A travelling arm hangs face down, with its motor in line behind it. This part carries the moving end of the arm's cable conduit, below the motor.

Depths are from the arm's top face, lengths from the motor's mounting face:
- The arm is 136 mm wide. Each side has two M4 threads at depth 42, 30 and 50 mm ahead of the motor face.
- The motor is 118 mm long and reaches depth 68.
- The arm's cover, 108 mm wide and reaching depth 74.5, must slide out backward past the motor with this part in place.
- Conduit gland M32, upright, thread 13 mm long, on the centre line 97 mm behind the motor face. Its cables, up to 8 mm thick, turn forward above it on a radius of 24 mm.
- A carriage comes within 88 mm of the motor face.
- A fixed panel passes below, its top at depth 143.

The conduit swings as the arm moves. The axes can crush a hand, so the robot works behind an interlocked guard. 200 robots a year.

The cover's way out rules out any bracket across the arm's end, so the part is a stirrup: two cheeks on the arm's sides and a floor well below the cover. It is laser-cut from 2.5 mm mild steel, bent and zinc-plated; at this volume a press tool would not pay.

The floor lies between depths 122 and 124.5. Going up from its underside, the gland's thread takes 13 mm and the cables' bend about 27, so they run at about depth 84 and an 8 mm cable still passes some 5 mm under the cover. The floor's underside, at 124.5, clears the fixed panel by 18 mm.

The cheeks are 36 mm wide and end 58 mm ahead of the motor face, 30 mm from the carriage. From the floor a tongue, 58 mm wide, runs back to the motor's rear end and carries the gland in a 32.2 mm hole. Its rear corners are rounded to 20 mm for people who reach in while the robot stands still. That does not make its travel safe: the 18 mm over the fixed panel can crush a hand, and only the guard keeps hands out.

The part in build123d (millimetres):

```python
"""Cable hanger. A stirrup on the sides of the arm (Y, a wide module), round the way out of its cover; its tongue holds the main conduit under the motor.

x runs across from the centre line, y down from the arm's top face, and z ahead from the motor's mounting face.
"""

from dataclasses import dataclass
from math import copysign, cos, radians, sin
from build123d import *

STROKE, LIMIT_PAST, BRAKING_WAY = 500, 1, 12
OVERRUN = LIMIT_PAST + BRAKING_WAY  # the damping rings stand so far beyond each end of the stroke
RING_GIVE = 4  # and can be squeezed so far before metal meets metal
CLEARANCE = {3: 3.4, 4: 4.5, 5: 5.5, 6: 6.6}
RAIL_W = 15
BLOCK_W = 34
BLOCK_L = 57
BLOCK_H = 24
BLOCK_PITCH = 26
BLOCK_PORT = 23  # the grease port on top of its outer end cap, from its middle
RAIL_SEAT = 12
SHOULDER = 14
PLATE_DOWEL_IN, PLATE_DOWEL_W = 10, 7  # the end plates' dowels: in from the rails, up from the back
COVER_S, COVER_FAR_IN = 78.5, 5  # its screws: from the motor face, and into the end seat
LUG_T = 10
LUG_GAP = 0.5
KEEL_PLAY = 0.3
NIPPLE_L = 5
NIPPLE_UP = 6
NIPPLE_IN = 6
NIPPLE_HEAD, NIPPLE_HOLE = (8, 1.5), NIPPLE_L + 0.5  # across, high: the heads lie flush, in a step of the side
PORT_DUCT = 3
NUT_FLANGE_T = 10
NUT_CIRCLE = 47
NUT_PORT = (NUT_CIRCLE / 2 * cos(radians(22.5)), NUT_CIRCLE / 2 * sin(radians(22.5)))  # grease port in the flange's face
END_SEAT_T = 12
KEY_PLAY = 0.08
LARGE_RING = (38, 14.5)
SMALL_RING = (34, 12.5)
RING_RECESS = 2.5
MOTOR_L = 118
FLAG_S = 7
FLAG_BLADE = BRAKING_WAY + RING_GIVE  # a tripped limit stays tripped right up to the stop
SENSOR_FROM_HOME = (FLAG_S - FLAG_BLADE / 2 - LIMIT_PAST, 26, STROKE + FLAG_S + FLAG_BLADE / 2 + LIMIT_PAST)  # near limit, home, far limit
POWER_D, BRAKE_POWER_D, ENCODER_D, THIN_D = 6.5, 8, 6.5, 4  # thin: sensor cables, tool cable and air tube
SHEET_T, SHEET_R = 2.5, 2.5
SHELF_SCREW_W = 38
SHELF_SCREWS = (-52, -26, 26, 52)
PANEL_PLAY = 0.2
SIDE_SCREW_W, SIDE_SCREW_EDGE = 42, 6  # hanger and loop brackets on the wide profile's sides
HANGER_S, HANGER_W, HANGER_SCREW_PITCH, HANGER_FLOOR, HANGER_GLAND, TONGUE_W, TONGUE_R = 40, 36, 20, 122, -97, 58, 20
LOOP_SCREWS = (25, 58)
Y_LOOP_S, Z_LOOP_S, Z_LOOP_W = 783, 470, SIDE_SCREW_W - LOOP_SCREWS[1]


@dataclass(frozen=True)
class Gland:
    """A conduit gland with a metric thread of 1.5 pitch, whose insert grips each cable."""

    thread: float
    stub: float  # length of the thread
    flats: float
    length: float  # below the sheet
    conduit: float
    cables: dict  # x, y and diameter of each


MAIN_GLAND = Gland(thread=32, stub=13, flats=36, length=40, conduit=28.5, cables={
    "Y power": (4.5, -4.5, POWER_D), "Y encoder": (4.5, 4.5, ENCODER_D), "Y sensor": (10, 0, THIN_D), "Z power": (-4.5, -4.5, BRAKE_POWER_D),
    "Z encoder": (-4.5, 4.5, ENCODER_D), "Z sensor": (-10, 0, THIN_D), "Tool": (0, -10, THIN_D), "Air": (0, 10, THIN_D)})


@dataclass(frozen=True)
class Size:
    """What differs between the narrow and the wide module."""

    name: str
    half: float  # half the width
    length: float  # over both end plates
    height: float  # to the carriage's ears
    plate_t: float
    chamfer: float  # of the back's edges
    wall_u: float  # inner face of the side walls
    trough: float  # floor between the rails
    rail_u: float
    cover_half: float
    home: float  # the carriage's middle at the motor end of its stroke
    carriage_from: float
    block_grip: float  # under the heads of the block screws
    duct_mouth: float  # the bores of the blocks' grease nipples are as deep as the ears allow
    seat_front: float  # the main seat's face toward the carriage
    seat_fillet: float  # between the seats' feet and their tower
    main_bolts: tuple
    ports: tuple  # the end plates' screws: u, w
    ear_u: float
    ear_s: tuple
    ear_dowel: tuple  # u, s
    mount_u: float
    bolt_s: tuple  # plain mounting holes
    tap_s: tuple  # tapped ones, each pair with a dowel hole between

    @property
    def axis(self):
        return self.height - 40

    @property
    def wall_top(self):
        return self.height - 28

    @property
    def cover_top(self):
        return self.height - 3.5

    @property
    def slot_w(self):
        return self.height - 52

    @property
    def end_seat_s(self):
        """The end seat backs onto the rear plate, which takes a blow on its ring."""
        return self.length - self.plate_t - END_SEAT_T

    @property
    def notch_s(self):
        """The carriage's face that meets the large ring."""
        return self.seat_front + LARGE_RING[1] - RING_RECESS - self.home + OVERRUN

    @property
    def carriage_to(self):
        """The carriage's face for the nut, whose flange meets the small ring."""
        return self.end_seat_s - SMALL_RING[1] + RING_RECESS - NUT_FLANGE_T - self.home - STROKE - OVERRUN

    @property
    def block_s(self):
        """As far apart as the main seat and the lug allow."""
        return self.seat_front + RING_GIVE - self.home + OVERRUN + BLOCK_L / 2, self.carriage_to - LUG_T - LUG_GAP - BLOCK_L / 2

    @property
    def keel_flanks(self):
        return BLOCK_W / 2 + KEEL_PLAY - self.rail_u, self.rail_u - BLOCK_W / 2

    @property
    def key_flanks(self):
        """The slot under the seats straddles both rail shoulders and lies against that of the +u rail."""
        return RAIL_W / 2 - KEY_PLAY - self.rail_u, self.rail_u - RAIL_W / 2

    @property
    def ear_dowels(self):
        return pairs(self.ear_dowel[0], self.ear_dowel[1:])

    @property
    def block_ports(self):
        return pairs(self.rail_u, (self.block_s[0] - BLOCK_PORT, self.block_s[1] + BLOCK_PORT))

    @property
    def nipples(self):
        """In the carriage's sides: one for each block, then the nut's."""
        return [(copysign(self.half - NIPPLE_HEAD[1], u), self.wall_top + NIPPLE_UP, s) for u, s in [*self.block_ports, (1, self.carriage_to - NIPPLE_IN)]]

    @property
    def block_ducts(self):
        """The depths of each block's two passages: in from its nipple, and up from its seat."""
        return self.half - NIPPLE_HEAD[1] - self.rail_u + PORT_DUCT, self.wall_top + NIPPLE_UP - BLOCK_TOP + 0.5

    @property
    def nut_duct(self):
        """The slanted passage from the nut's nipple: its two ends."""
        side, w, s = self.nipples[-1]
        return Vector(side, w + 0.5, s), Vector(NUT_PORT[0], self.axis + NUT_PORT[1], s)

    @property
    def rail_s(self):
        return self.seat_front + 1

    @property
    def cover_s(self):
        return COVER_S, self.end_seat_s + COVER_FAR_IN

    @property
    def seat_bolt_s(self):
        return [*self.main_bolts, self.end_seat_s + END_SEAT_T / 2]

    @property
    def plate_dowels(self):
        return pairs(self.rail_u - PLATE_DOWEL_IN, [PLATE_DOWEL_W])

    @property
    def sensor_s(self):
        return [self.home + s for s in SENSOR_FROM_HOME]

    @property
    def port_holes(self):
        return [(side * u, w) for u, w in self.ports for side in (-1, 1)]

    @property
    def block_holes(self):
        half = BLOCK_PITCH / 2
        return [(u + du, s + ds) for u, s in pairs(self.rail_u, self.block_s) for du in (-half, half) for ds in (-half, half)]


NARROW = Size("Narrow", half=60, length=786, height=83, plate_t=14, chamfer=1, wall_u=53, trough=8, rail_u=35, cover_half=50,
              home=161, carriage_from=-59, block_grip=20, duct_mouth=NIPPLE_HOLE, seat_front=85, seat_fillet=5.5, main_bolts=(68, 79),
              ports=((41.5, 6.5), (54, 45)), ear_u=55.5, ear_s=(-53, -29, 29, 53), ear_dowel=(54, 5), mount_u=35, bolt_s=(), tap_s=(145, 325, 505, 685))
WIDE = Size("Wide", half=68, length=806, height=78, plate_t=12, chamfer=6, wall_u=58.5, trough=SHOULDER, rail_u=40, cover_half=54,
            home=171, carriage_from=-70, block_grip=15, duct_mouth=9, seat_front=94, seat_fillet=6.5, main_bolts=(72, 85),
            ports=((62, 8.5), (62, 38.5)), ear_u=61, ear_s=(-65, 65), ear_dowel=(61, -12), mount_u=53,
            bolt_s=(50, 250, 450, 650, 750), tap_s=(60, 260, 460, 660, 760))
BLOCK_TOP = RAIL_SEAT + BLOCK_H
X_CARRIAGE_S = 414
PLUS_X = (1, 0, 0)
MINUS_Y = (0, -1, 0)


def pairs(u, stations):
    """Places to both sides of the centre line, at each station."""
    return [(side * u, s) for s in stations for side in (-1, 1)]


def facing(way, points):
    """Places whose z points that way."""
    return [Location(Plane(origin=p, z_dir=way)) for p in points]


class Bore(BasePartObject):
    """A hole down from each place, in steps of (diameter, depth), with a chamfer at its mouth."""

    def __init__(self, *steps, lead_in=0):
        mouth = steps[0][0] / 2
        solids = [Solid.make_cylinder(d / 2, depth, Plane(origin=(0, 0, -depth))) for d, depth in steps]
        if lead_in:
            solids.append(Solid.make_cone(mouth, mouth + lead_in, lead_in, Plane(origin=(0, 0, -lead_in))))
        super().__init__(solids[0].fuse(*solids[1:]) if solids[1:] else solids[0], mode=Mode.SUBTRACT)


def bent_strip(points, t, r):
    """The edge view of a sheet whose middle runs through these points, with inner bend radius r."""
    with BuildSketch() as section:
        with BuildLine():
            FilletPolyline(*points, radius=r + t / 2)
        trace(line_width=t)
    return section.sketch


def harness_threads(size):
    """M4 in the profile's sides, left bare of anodising: socket plate; or hanger and both places of the loop bracket."""
    if size is NARROW:
        return [(-size.half, SHELF_SCREW_W, X_CARRIAGE_S + s) for s in SHELF_SCREWS]
    hanger = [(u, SIDE_SCREW_W, s) for u, s in pairs(size.half, [HANGER_S - HANGER_SCREW_PITCH / 2, HANGER_S + HANGER_SCREW_PITCH / 2])]
    return hanger + [(size.half, SIDE_SCREW_W, Y_LOOP_S - k) for k in LOOP_SCREWS] + [(size.half, Z_LOOP_W + k, Z_LOOP_S) for k in LOOP_SCREWS]


def sideways(points):
    """Places on either side of a module, z pointing away from it."""
    return [Location(Plane(origin=p, z_dir=(copysign(1, p[0]), 0, 0))) for p in points]


def tongue_outline():
    """The hanger's tongue, from the middle of its floor; y runs along the module."""
    with BuildSketch() as outline:
        Rectangle(TONGUE_W, HANGER_S + MOTOR_L, align=(Align.CENTER, Align.MAX))
        fillet(outline.vertices().group_by(Axis.Y)[0], TONGUE_R)
    return outline.sketch


cheek, top, floor = WIDE.half + SHEET_T / 2, SIDE_SCREW_W - SIDE_SCREW_EDGE, HANGER_FLOOR + SHEET_T / 2
with BuildPart() as hanger:
    extrude(Pos(Z=HANGER_S) * bent_strip([(-cheek, top), (-cheek, floor), (cheek, floor), (cheek, top)], SHEET_T, SHEET_R), HANGER_W / 2, both=True)
    extrude(Plane((0, floor, HANGER_S), PLUS_X, MINUS_Y) * tongue_outline(), SHEET_T / 2, both=True)
    with Locations(*sideways([(u + copysign(SHEET_T, u), w, s) for u, w, s in harness_threads(WIDE)[:4]])):
        Bore((CLEARANCE[4], SHEET_T))
    with Locations(*facing(MINUS_Y, [(0, HANGER_FLOOR, HANGER_GLAND)])):
        Bore((MAIN_GLAND.thread + PANEL_PLAY, SHEET_T))

result = hanger.part
```
